This piece ties an upright steel fork down to the aluminium ring of a satellite's stand. The fork's hooks hold an axle under the satellite. Measure x outward from the ring's centre, and height from the ring's top face.

The ring is 16 mm thick and spans x = 186 to 243. It has two 6.6 mm holes at x = 200, 40 mm to each side of the centreline. The fork has two steel cheeks, 9.53 mm thick, with inner faces 107.9 mm apart, from x = 188 to 235. A steel web of the same thickness joins them, with its outer face at x = 235. Cheeks and web stand on the ring and are welded to your piece.

When someone pushes the satellite, the axle, at x = 248 and 137 mm up, pulls 200 N inward and 90 N upward. The launch load is tested on the whole stand. Your piece is painted with the fork. We build 16 stands a year, with one fork each.

This pull tips the fork inward about its edge at x = 188, and the screws sit only 12 mm from that edge. They carry (200 × 137 + 90 × 60) / 12 = 2,730 N, or 1,370 N each, which suits M6.

Each screw sits 14 mm from a cheek. Bending at the weld is 1,370 × 14 = 19,200 N mm on a strip 37.5 mm long. In 9.53 mm plate that gives 34 MPa, well inside mild steel S235. It is also the plate of the cheeks, so the whole fork can be cut from one sheet.

The foot is a laser-cut rectangle, 37.5 × 107.9 mm, that fills the space between cheeks and web. It is welded in the upper inside corners only, so that the sole stays flat on the ring. The two 6.6 mm holes are countersunk in a jig, and the heads lie flush. Paint follows the welding.

The model, in CadQuery:

```python
"""Fork foot. Here x = 0 is the fork's inner edge, 188 mm out from the ring's centre; z = 0 is the ring's top face."""

import cadquery as cq

CLEAR = {3: 3.4, 4: 4.5, 5: 5.5, 6: 6.6, 8: 9, 10: 10.5}
FORK_IN = 188
FORK_OUT = 235
FORK_HALF = 63.5
CHEEK_T = 9.53
FORK_GAP = 2 * (FORK_HALF - CHEEK_T)
FORK_SCREW_R, FORK_SCREW_V = 200, 40


foot = (
    cq.Workplane("XY")
    .box(FORK_OUT - CHEEK_T - FORK_IN, FORK_GAP, CHEEK_T, centered=(False, True, False))
    .faces(">Z")
    .workplane(origin=(0, 0, CHEEK_T))
    .pushPoints([(FORK_SCREW_R - FORK_IN, way * FORK_SCREW_V) for way in (-1, 1)])
    .cskHole(CLEAR[6], 2 * 1.12 * 6, 90)
)

result = foot
```
